A fan inside an alternator throws its cooling air out through windows in a round cast housing, and these need screening against fingers. One screen covers one side, and there are two a machine: 2,400 a year.

The housing is 400 mm across outside. Take the windows' mid-plane as zero along the shaft. Each side has two windows, 150 mm across and 88 along the shaft, centred 28° above and below the horizontal. The fan's rim passes 25 mm inside the surface, and its blades lie from −4 to +46 mm. Air let in or out away from the blades only circles, so close the rest.

M6 threads wait in the mid-plane at 59° above and below the horizontal. The housing's flanges leave 110 mm of free length, but the screen must lift off between their bolt heads, which leave 97.6 mm, centred on the mid-plane. The screen comes off when the coupling behind the windows is bolted up. It is outdoors, under a roof.

It must follow a 200 mm radius and be mostly holes where the air leaves, so I cut it flat by laser and then roll it. One-millimetre DC01 is enough for a piece that carries nothing, and powder coat protects it.

The sheet spans 126° and 96 mm, which covers both windows and reaches past the two bolts at ±59°.

There are 33 slots, 8 mm wide and 48 long, at 3° steps. Eight millimetres stops a finger. At this radius the step is 10.5 mm, so 2.5 mm bars remain between slots. The slots run from −4 to +44 mm, over the blades and up to the windows' edge. The rest of each window stays shut, so air can't slip back in beside the fan. Two bolts let the screen come off for the coupling.

With holes in the mid-plane, it also bolts on turned end for end. The slots then run from −44 to +4 mm, only 8 mm of the blades' 50 stay open, and the alternator overheats. So both holes lie at −10 mm, and a screen turned round misses its threads by 20 mm. The threads must lie there too: I ask the housing's designer to move all four from the mid-plane to −10 mm.

The model, in build123d:

```python
"""Vent screen."""

import math
from build123d import *

NEAR, FAR = -1, 1
SIDES = (NEAR, FAR)
X = Vector(1, 0, 0)
Y = Vector(0, 1, 0)
STANDING = (Align.CENTER, Align.CENTER, Align.MIN)
CUT = Mode.SUBTRACT
CLEAR = {4: 4.5, 5: 5.5, 6: 7, 8: 9, 10: 11, 12: 13.5, 16: 18}
ENGINE_X, CRANK_Z = 390, 900
SAE_X = 620  # the housing's face
IMPELLER_T = 6
IMPELLER_HUB = 45
ADAPTER_L = 140
VENT_SWEEP, VENT_W, VENT_SLOT, VENT_SLOTS, VENT_STEP, VENT_BOLT_ANGLE = 126, 96, (8, 48), 33, 3, 59
VENT_BOLT_Z = -10  # off the mid-plane, so that a screen turned end for end misses its threads
OUTLET_AT = ADAPTER_L / 2
BARREL_T = 5
STATOR_D = 390
STACK_AT = 210
STACK_L = 240
BARREL_D = STATOR_D + 2 * BARREL_T
EXCITER_AT = 570
BEARING_AT = 680
BEARING = (40, 90, 23)
SEATS = {"hub": (60, 35), "fan": (66, 105), "collar": (80, STACK_AT), "core": (70, STACK_AT + STACK_L), "neck": (62, EXCITER_AT), "exciter": (55, 635),
         "shoulder": (52, BEARING_AT), "bearing": (BEARING[0], BEARING_AT + BEARING[2])}  # diameter, where it ends
IMPELLER_AT = SEATS["fan"][1] - IMPELLER_HUB
VENT_SHIFT = IMPELLER_AT + IMPELLER_T + VENT_SLOT[1] / 2 - OUTLET_AT  # the screens' slots lie over the blades


def seat(at, out, along=None):
    """A place whose z points along out, and whose x along along."""
    return Plane(origin=at, x_dir=along, z_dir=out).location


def on_shaft(s):
    return seat((ENGINE_X + SAE_X + s, 0, CRANK_Z), X, Y)


VENT_SCREENS = [on_shaft(OUTLET_AT) * Rot(0, 0, a) for a in (180, 0)]
VENT_BOLTS = [p * Rot(0, 0, s * VENT_BOLT_ANGLE) * seat((BARREL_D / 2 + 1, 0, VENT_BOLT_Z), X) for p in VENT_SCREENS for s in SIDES]


def rect(x0, x1, y0, y1):
    """An outline whose edges 0 to 3 are bottom, right, top and left."""
    return [(x0, y0), (x1, y0), (x1, y1), (x0, y1)]


def profile(corners):
    """A face from corners (x, y), or (x, y, radius) where one is rounded."""
    points, runs = [Vector(c[0], c[1]) for c in corners], []
    for k, (p, c) in enumerate(zip(points, corners)):
        if len(c) < 3:
            runs.append([p])
            continue
        a, b = (points[k - 1] - p).normalized(), (points[(k + 1) % len(points)] - p).normalized()
        half = math.radians(a.get_angle(b)) / 2
        runs.append([p + a * (c[2] / math.tan(half)), p + (a + b).normalized() * (c[2] / math.sin(half) - c[2]), p + b * (c[2] / math.tan(half))])
    edges = []
    for run, after in zip(runs, runs[1:] + runs[:1]):
        if len(run) > 1:
            edges.append(Edge.make_three_point_arc(*run))
        if (after[0] - run[-1]).length > 1e-6:
            edges.append(Edge.make_line(run[-1], after[0]))
    return Face(Wire(edges))


def holes(place, fasteners, d, depth=12):
    """Holes in the piece that stands at place, under the fasteners' heads."""
    with Locations(*[place.inverse() * p * Pos(0, 0, -depth) for p in fasteners]):
        Cylinder(d / 2, depth, align=STANDING, mode=CUT)


r = BARREL_D / 2
with BuildPart() as part:
    revolve(Plane.XZ.rotated((0, 0, -VENT_SWEEP / 2)) * profile(rect(r, r + 1, -VENT_W / 2, VENT_W / 2)), Axis.Z, VENT_SWEEP)
    with Locations((0, 0, VENT_SHIFT)):
        with PolarLocations(r, VENT_SLOTS, VENT_STEP * (1 - VENT_SLOTS) / 2, VENT_STEP * VENT_SLOTS):
            Box(10, *VENT_SLOT, mode=CUT)
    holes(VENT_SCREENS[0], VENT_BOLTS, CLEAR[6])

result = part.part
```
